A sealed cooling loop is filled once, in the factory, through a port in its radiator's aluminium end tank. Please design the threaded seat for the plug.

The tank's wall is 3 mm thick with a 10 mm hole, and is furnace brazed. Behind it stand tube ends: they begin 4.5 mm behind the wall's outer face and 4.7 mm to one side of the hole's axis. The plug has a 13 mm flat head and an M8 x 1 thread that starts 2 mm under the head and ends at 12. It seals on an O-ring of 8 mm bore and 1.5 mm cord under the head.

The seat must hold 2.25 bar at test and stay tight for five years. 5,000 are needed each year.

The tank's 3 mm wall is too thin for a good M8 thread and has no room for a seal, so the boss adds length on both sides. It is turned, bored and tapped from 6063 bar in one chucking, which keeps thread and sealing face square, and then brazed in.

Outside it is 13 mm in diameter, like the plug's head, and 7 high. The gland is 11.2 mm wide and 1.2 deep: the ring is squeezed by 20%, and then the head seats on metal.

The 9.9 mm spigot is 4 mm long. It is wide enough to run into the tube ends, so it stops 0.5 mm short of them and the shoulder can seat on the wall. The thread goes right through, and 9 mm of it engages with the plug.

The part in FreeCAD (millimetres):

```python
"""Fill boss."""

import FreeCAD as App
import Part
from FreeCAD import Vector

BRAZE_GAP = 0.1
FILL_SOCKET = 10
BOSS_D = 13
BOSS_L = 7
PLUG_THREAD = 8
BOSS_SPIGOT = 4
PLUG_GLAND = 11.2
GLAND_DEPTH = 1.2
BREAK = 0.3

spigot = (FILL_SOCKET - BRAZE_GAP) / 2

boss = Part.makeCylinder(BOSS_D / 2, BOSS_L)
top_edges = [e for e in boss.Edges if e.BoundBox.ZMin > BOSS_L - 0.01]
boss = boss.makeChamfer(BREAK, top_edges)

stub = Part.makeCylinder(spigot, BOSS_SPIGOT, Vector(0, 0, -BOSS_SPIGOT))
bottom_edges = [e for e in stub.Edges if e.BoundBox.ZMax < -BOSS_SPIGOT + 0.01]
stub = stub.makeChamfer(BREAK, bottom_edges)

boss = boss.fuse(stub)

bore = Part.makeCylinder(
    PLUG_THREAD / 2, BOSS_L + BOSS_SPIGOT + 2, Vector(0, 0, -BOSS_SPIGOT - 1)
)
gland = Part.makeCylinder(
    PLUG_GLAND / 2, GLAND_DEPTH + 1, Vector(0, 0, BOSS_L - GLAND_DEPTH)
)

result = boss.cut(bore).cut(gland)
Part.show(result)
```
